- Ring at the front end of a fan barrel; the outlet cone is bolted to it.
- Barrel: rolled from 3 mm steel, 920 mm outside, not perfectly round. Datum: its axis.
- Cone: a 3 mm aluminium rim, 994 mm outside, with eight 9 mm holes on a 962 mm circle, the first level with the axis. M8 × 12 bolts go in from the front.
- The cone with its nozzles and water weighs about 80 kg, centred some 0.6 m ahead of the ring. The mist's recoil of up to 1.1 kN presses it onto the ring.
- Two upright side plates and a bracket are welded on behind it. The plates are 15 mm thick, with their inner faces 460 mm from the axis, and reach from 168 mm below it to 140 mm above.
- Spray, vibration from the fan.
- 30 a year.

I need a stiff, flat face on a thin, uneven tube. A ring laser-cut from 12 mm S355 gives that and welds to the barrel and the side plates.

The bore is 461.5 mm in radius, 1.5 mm clear of the barrel, so an out-of-round tube still goes in. Something must then set the height: at the bottom a land 160 mm wide comes in to the barrel's own radius. A narrow pip would dent a 3 mm wall.

The outside matches the cone's rim at 497 mm. The overhanging weight makes 470 N·m, so the top bolt sees only about 4 × 470 / (8 × 0.962) = 244 N, and vibration matters more than strength. The eight holes are tapped M8 in the ring. A 12 mm bolt through the 3 mm rim leaves 9 mm in thread, inside the 12 mm plate, so no nuts are needed behind it. The thin rim lets the bolts stretch very little, so they go in with threadlocker against the vibration.

The two holes level with the axis leave only 481 − 4 − 475 = 2 mm to the side plates' outer faces, and a weld there would run into their threads. The cone fixes where the holes lie, so the weld gives way: the plates' outside welds stop 15 mm above and below the centres of these holes, which keeps them 15 − 4 = 11 mm from the threads. The welder gets these limits on the drawing.

CAD program (CadQuery, mm):

```python
"""Front flange."""

import cadquery as cq

STOCK_GAP = 1.5
FLANGE_LAND = (160, 20)  # the thin barrel rests on a land in place of a pip
BARREL_R = 457
BARREL_T = 3
BARREL_OUT = BARREL_R + BARREL_T
FLANGE_R = 497
FLANGE_T = 12
FLANGE_PCD = 962


def barrel_flange():
    land = (
        cq.Workplane("XY")
        .center(0, -BARREL_OUT)
        .rect(*FLANGE_LAND)
        .extrude(FLANGE_T)
    )
    barrel = cq.Workplane("XY").circle(BARREL_OUT).extrude(FLANGE_T)
    return (
        cq.Workplane("XY")
        .circle(FLANGE_R)
        .circle(BARREL_OUT + STOCK_GAP)
        .extrude(FLANGE_T)
        .union(land)
        .cut(barrel)
    )


result = (
    barrel_flange()
    .faces(">Z")
    .workplane(origin=(0, 0, 0))
    .polarArray(FLANGE_PCD / 2, 0, 360, 8)
    .hole(8)  # the side plates' outside welds stop 15 above and below the two level ones
)
```
